This part is the seat between a robot arm's cast foot and a welded pedestal whose head isn't machined. Positions are in mm from the centre.

- Below: a 450 mm square head plate, its top 811 mm above the floor, with a 160 mm central hole and holes for M12 bolts at (±200, ±100) and (±100, ±200). Bolts come from below and may reach 18 mm in. Filler evens out the gap.
- Above: the arm's flat foot, 380 mm square, which must stand 830 mm above the floor. On the +x side it runs on, 176 mm wide, to x = 275.
- Four M16 bolts at (±140, ±140), tightened to 60 kN, reach 16 mm below the foot.
- Two 12 mm dowels at (−172, 100) and (172, −112) are held fast here and place the foot.
- An end-stop blow brings about 9,000 N m of overturning and 6,100 N m of twist.
- Indoors; 600 a year.

The two levels leave 830 − 811 = 19 mm. A 490 mm square is plasma cut from 20 mm S235, and 1 mm is milled off to make the flat seat. Machining this plate alone spares milling the whole pedestal.

The seat is 424 mm wide and runs right across in x, because the foot runs past the plate there. A full-height strip of 33 mm remains along each of the other edges. Four 6.6 mm holes in these strips hold the plate down while it is milled.

All twelve bolt holes are tapped through, so no nuts are needed. The M16 threads engage over 16 mm, one diameter. Overturning adds most when the arm points over a corner: 9,000 / 0.396 = 23 kN on one bolt, well under the 60 kN preload. Friction takes 4 × 60 × 0.15 × 198 = 7,100 N m of twist, so the dowels only locate. Their holes are reamed to 11.98 mm for a press fit. The central hole repeats the one below.

CAD program (OpenSCAD, mm):

```openscad
// Top plate. z = 0 is its underside, 811 mm above the floor.

$fn = 96;

PRESS = 0.02;  // comes off the dowels' holes
CLEAR_M6 = 6.6;
TOP_SIDE = 490;
TOP_T = 20;
TOP_SEAT = 19;
TOP_HOLE = 160;
FOOT_SIDE = 380;
FOOT_PITCH = 280;
FOOT_DOWEL_D = 12;
eps = 1;

function corners(w, h) = [for (c = [[1, 1], [-1, 1], [-1, -1], [1, -1]]) [c[0] * w / 2, c[1] * h / 2]];

FOOT_BOLTS = corners(FOOT_PITCH, FOOT_PITCH);
FOOT_DOWELS = [[-172, 100], [172, -112]];
HEAD_BOLTS = concat(corners(400, 200), corners(200, 400));

module rounded(w, h, r) {
    offset(r) square([w - 2 * r, h - 2 * r], center = true);
}

module holes(d, points) {
    for (p = points)
        translate([p[0], p[1], -eps]) cylinder(d = d, h = TOP_T + 2 * eps);
}

module top_plate_blank() {
    difference() {
        rounded(TOP_SIDE, TOP_SIDE, 10);
        circle(d = TOP_HOLE, $fn = 240);
    }
}

difference() {
    linear_extrude(TOP_T) top_plate_blank();

    // clamping holes
    holes(CLEAR_M6, corners(300, TOP_SIDE - 40));

    // seat, open at both sides
    translate([-TOP_SIDE / 2 - 15, -FOOT_SIDE / 2 - 22, TOP_SEAT])
        cube([TOP_SIDE + 30, FOOT_SIDE + 44, TOP_T - TOP_SEAT + eps]);

    // foot bolts
    holes(16, FOOT_BOLTS);

    // head bolts
    holes(12, HEAD_BOLTS);

    // dowels
    holes(FOOT_DOWEL_D - PRESS, FOOT_DOWELS);
}
```
